- Holds the bearings and circuit board of a motor encoder in line, so that a sensor on the board reads a spinning disc to under a micrometre.
- Datum: the front face, which meets a thin flexure; distances run rearward, angles from horizontal.
- Flexure: two M3 screws into the frame on 51 at 90° and 270°. Two more on 51 at 0° and 180° have 5.6 heads, 2.4 high, standing on the flexure; a driver reaches them from behind.
- Hub: 12 journal with a shoulder at 13, on two 12 × 21 × 5 bearings, preloaded to 10 N.
- Code disc: 40 across, from 15.7 to 16.7.
- Board: 60 across, front face at 19.7; three M3 screws on 51 at 90°, 210° and 330°, two 2 mm dowels at 30° and 270°.
- Room: 68 across. Up to 100 °C.
- 5,000 a year.

An open cup with a bearing boss in its floor puts disc, bearings and board in one piece. It is die-cast A380 with walls of about 2, machined at the rim, seats, feet and post tops.

The two bearings sit at 1 to 6 and 8 to 13, either side of a 2 shoulder, the rear one level with the hub's own. A press fit would be wrong here: over 80 °C the aluminium seat grows about 11e-6 × 21 × 80 = 0.02 away from the steel ring. So the seats are 21.02, and the rings are bonded in.

The rim is turned to 63 together with the first seat, and then holds the frame true while the second is cut.

Only two feet touch the flexure; the rest of the floor starts 1 behind it. Holes of 6.6 clear the other two screws. Five posts rise to the board, and those at 90° and 270° take the flexure's threads from below as well.

The part in build123d (millimetres):

```python
"""Encoder frame."""

from math import copysign, cos, radians, sin, tan
from build123d import *

STOCK = 0.5  # machining stock on die castings
TAP_DRILL = {3: 2.5, 4: 3.3, 5: 4.2, 6: 5}
FLANGE_T = 12
HOUSING_L = 153
HOUSING_END = FLANGE_T + HOUSING_L
PLATFORM = 7
FRAME_SCREWS, FRAME_THREAD, FRAME_DRILL = 51, 6.5, 8.5
EDGE = 0.3
FLEXURE_AT = HOUSING_END + PLATFORM
FLEXURE_T = 0.3
FRAME_AT, ENCODER_BOARD_AT = FLEXURE_AT + FLEXURE_T, 192
FRAME_H = ENCODER_BOARD_AT - FRAME_AT
FRAME_D, FRAME_WALL, FRAME_FOOT, FRAME_BAND, FRAME_BOSS_D = 63, 2, 1, 7, 27
CODE_BEARING, CODE_BEARING_GAP, FRAME_BORE = (12, 21, 5), 2, 19  # 6801
CODE_SEAT_PLAY = 0.02  # room for the glue that holds the outer rings
FRAME_BOSS_H = FRAME_FOOT + 2 * CODE_BEARING[2] + CODE_BEARING_GAP
BOARD_POST_R, BOARD_ANGLES, DOWEL_ANGLES, BOARD_THREAD, BOARD_DRILL = 3.2, (90, 210, 330), (30, 270), 7.5, 8.8
DOWEL_D = 2
DOWEL_REAM = 4.5
DOWEL_DRILL = 1.8
DOWEL_DRILL_DEPTH = 5.5
SCREW_ACCESS = 6.6
UP = (Align.CENTER, Align.CENTER, Align.MIN)
DOWN = (Align.CENTER, Align.CENTER, Align.MAX)


def polar(r, angle):
    return r * cos(radians(angle)), r * sin(radians(angle))


def circle_of(pcd, count, first):
    return [polar(pcd / 2, first + 360 * k / count) for k in range(count)]


FRAME_HOLES = circle_of(FRAME_SCREWS, 2, 0)
FRAME_FEET = circle_of(FRAME_SCREWS, 2, 90)
BOARD_POSTS, DOWELS = ([polar(FRAME_SCREWS / 2, angle) for angle in angles] for angles in (BOARD_ANGLES, DOWEL_ANGLES))


def half_section(points):
    """Radius and height of each corner, as a sketch to revolve about Z."""
    with BuildSketch(Plane.XZ) as section:
        Polygon(*points, align=None)
    return section.sketch


def blind_hole(d, depth, drill=None, drill_depth=None):
    """A hole down from z = 0 that ends in the drill's point; if tapped, d is the thread and the tap drill goes deeper."""
    r, deep = (drill or d) / 2, drill_depth or depth
    step = [(d / 2, -depth), (r, -depth)] if drill else []
    with BuildPart() as hole:
        revolve(half_section([(0, 0), (d / 2, 0), *step, (r, -deep), (0, -deep - r * tan(radians(20)))]), Axis.Z)
    return hole.part


def tapped(size, thread, drill):
    return blind_hole(size, thread, TAP_DRILL[size], drill)


CODE_SEAT_R = (CODE_BEARING[1] + CODE_SEAT_PLAY) / 2
FRAME_SEATS = [[(CODE_SEAT_R + EDGE, face), (CODE_SEAT_R, face + way * EDGE), (CODE_SEAT_R, face + way * CODE_BEARING[2]), (FRAME_BORE / 2, face + way * CODE_BEARING[2])]
               for face, way in ((FRAME_FOOT, 1), (FRAME_BOSS_H, -1))]
FRAME_RIM = [(FRAME_D / 2 - EDGE, FRAME_FOOT), (FRAME_D / 2, FRAME_FOOT + EDGE), (FRAME_D / 2, FRAME_BAND)]


def frame_core(seat):
    """One bearing's seat as cast, up to the middle of the shoulder."""
    (_, face), _, (r, floor), (hole, _) = seat
    floor -= copysign(STOCK, floor - face)
    middle = (FRAME_FOOT + FRAME_BOSS_H) / 2
    with BuildPart() as core:
        revolve(half_section([(0, face), (r - 0.3, face), (r - 0.6, floor), (hole - 0.4, floor), (hole - 0.5, middle), (0, middle)]), Axis.Z)
    return core.part


def frame_casting():
    r, floor, top = FRAME_D / 2, FRAME_FOOT + FRAME_WALL, FRAME_H + STOCK
    with BuildPart() as casting:
        revolve(half_section([(0, FRAME_FOOT), (r + 0.5, FRAME_FOOT), (r, top), (r - FRAME_WALL + 0.4, top), (r - FRAME_WALL - 0.2, floor + 0.6), (r - FRAME_WALL - 0.8, floor),
                              (FRAME_BOSS_D / 2 + 1.3, floor), (FRAME_BOSS_D / 2 + 0.5, floor + 0.8), (FRAME_BOSS_D / 2, FRAME_BOSS_H), (0, FRAME_BOSS_H)]), Axis.Z)
        with BuildSketch(Plane.XY.offset(floor)):  # posts for the board's screws and dowels
            for angle in (*BOARD_ANGLES, *DOWEL_ANGLES):
                with PolarLocations(FRAME_SCREWS / 2 + 1.3, 1, angle):
                    SlotCenterToCenter(2.6, 2 * BOARD_POST_R + 0.6)
        extrude(amount=top - floor, taper=1.5)
        with Locations(*[(x, y, FRAME_FOOT) for x, y in FRAME_FEET]):
            Cone(BOARD_POST_R, BOARD_POST_R + 0.2, FRAME_FOOT + STOCK, align=DOWN)
        with Locations(*[(x, y, FRAME_FOOT) for x, y in FRAME_HOLES]):  # round the heads of the flexure's other two screws
            Cone(SCREW_ACCESS / 2, SCREW_ACCESS / 2 + 0.15, FRAME_WALL, align=UP, mode=Mode.SUBTRACT)
        add([frame_core(seat) for seat in FRAME_SEATS], mode=Mode.SUBTRACT)
    return casting.part


with BuildPart() as frame:
    add(frame_casting())
    front, rear = FRAME_SEATS
    cut = [(FRAME_RIM[0][0], 0), *FRAME_RIM, (FRAME_D, FRAME_BAND), (FRAME_D, FRAME_H), (rear[0][0], FRAME_H), *rear, *front[::-1], (front[0][0], 0)]
    revolve(half_section(cut), Axis.Z, mode=Mode.INTERSECT)
    with Locations(*[Location((x, y), (180, 0, 0)) for x, y in FRAME_FEET]):
        add(tapped(3, FRAME_THREAD, FRAME_DRILL), mode=Mode.SUBTRACT)
    with Locations(*[(x, y, FRAME_H) for x, y in BOARD_POSTS]):
        add(tapped(3, BOARD_THREAD, BOARD_DRILL), mode=Mode.SUBTRACT)
    with Locations(*[(x, y, FRAME_H) for x, y in DOWELS]):
        add(blind_hole(DOWEL_D, DOWEL_REAM, DOWEL_DRILL, DOWEL_DRILL_DEPTH), mode=Mode.SUBTRACT)

result = frame.part
```
